Each insulating rod of a 12 kV circuit breaker ends in a metal insert embedded in its resin. A threaded shank pulls on the insert from below, and a contact spring pushes it up. Heights are from the insert's lower face.
- Takes the shank's M12 x 1.25 thread on the axis: 14 mm engaged, and 3 mm more for setting.
- The lower face rests on a washer, 35 mm outside and 13 mm in the bore.
- The resin starts at 7 mm. Below that a socket must grip the insert, to tighten the whole rod with 40 N m.
- Allow 2,400 N between insert and resin, up or down, for 10,000 operations.
- A live stud starts at 49.5 mm; keep at least 20 mm of resin below it.
- From 18 mm up the resin is 36 mm in diameter; keep 7 mm of it round the insert.
- Quantity: 4,500 a year.

Torque, push and pull all pass from this piece into resin, so its shape has to key in every direction. It is turned from 22 mm hexagon bar in C45, which brings the flats with it.

- The hexagon is 14 mm long. The lower half stands free for the socket; the upper half sits in the resin and stops the insert from turning.
- Above it a 17 mm neck, 5 mm long, runs under a 21 mm head. The head's shoulder takes the pull: 2,400 N / 119 mm² = 20 MPa on the resin.
- The thread is 17 mm deep, 14 for the grip and 3 for setting, so it reaches into the neck. The ring left there carries 2,400 N / 114 mm² = 21 MPa.
- The tapping hole, 10.8 mm in diameter, is 21 mm deep. No tap cuts full thread down to the floor: its lead takes about two turns, so a hole of 17 mm would lose 2.5 mm of the 3 for setting. The drill's point ends at 24.2 mm, and the 1.8 mm of steel beyond it keeps the head closed.
- The insert ends at 26 mm, 23.5 mm short of the live stud. The head's edge is rounded to 4 mm, because a sharp edge facing the stud would concentrate the field.
- The head leaves 7.5 mm of resin round it.

The model, in build123d:

```python
"""Rod insert. Half of its hexagon stands out of the resin, for the socket that tightens the rod into the moving stem."""

from functools import cache
from math import acos, sin, tan
from build123d import *

O = (0, 0)
M12 = 12
SETTING_THREAD = M12
SETTING_DEPTH = 17
SETTING_DRILL = (10.8, 21, 24.2)  # diameter, depth, and where the drill's point ends
ROD_INSERT_FLATS = 22
ROD_HEXAGON_L = 14
ON_BASE = (Align.CENTER, Align.CENTER, Align.MIN)
CUT = Mode.SUBTRACT


def outline(points):
    """A face through corners (u, v) or rounded corners (u, v, radius)."""
    corners, stops = [Vector(p[0], p[1]) for p in points], []
    for k, corner in enumerate(corners):
        radius = points[k][2] if len(points[k]) > 2 else 0
        back, on = (corners[k - 1] - corner).normalized(), (corners[(k + 1) % len(corners)] - corner).normalized()
        if radius:
            half = acos(back.dot(on)) / 2
            stops.append([corner + back * (radius / tan(half)), corner + (back + on).normalized() * (radius / sin(half) - radius), corner + on * (radius / tan(half))])
        else:
            stops.append([corner])
    edges = []
    for stop, following in zip(stops, stops[1:] + stops[:1]):
        if len(stop) == 3:
            edges.append(Edge.make_three_point_arc(*stop))
        if (following[0] - stop[-1]).length > 1e-6:
            edges.append(Edge.make_line(stop[-1], following[0]))
    face = Face(Wire(edges))
    return face if face.normal_at().Z > 0 else -face


def spin(profile, place=Location(), mode=Mode.ADD):
    """Revolves a half section (r, z) about the z axis of a place."""
    section = profile if isinstance(profile, Face) else outline(profile)
    revolve(place * (Plane.XZ * section), Axis.Z.located(place), mode=mode)


def boss(d, z0, z1, at=O, mode=Mode.ADD):
    with Locations((*at, z0)):
        Cylinder(d / 2, z1 - z0, align=ON_BASE, mode=mode)


@cache
def rod_insert_blank():
    head, neck, neck_l, length = ROD_INSERT_FLATS / 2 - 0.5, 8.5, 5, 26
    with BuildPart() as part:
        with BuildSketch():
            RegularPolygon(ROD_INSERT_FLATS / 2, 6, major_radius=False)
        extrude(amount=ROD_HEXAGON_L)
        spin([(0, ROD_HEXAGON_L), (neck, ROD_HEXAGON_L), (neck, ROD_HEXAGON_L + neck_l), (head, ROD_HEXAGON_L + neck_l), (head, length, 4), (0, length)])
    return part.part


with BuildPart() as part:
    add(rod_insert_blank())
    boss(SETTING_THREAD, 0, SETTING_DEPTH, mode=CUT)
    drill_d, drill_l, point = SETTING_DRILL  # runs on past the thread, for the tap's lead
    spin([(0, 0), (drill_d / 2, 0), (drill_d / 2, drill_l), (0, point)], mode=CUT)

result = part.part
```
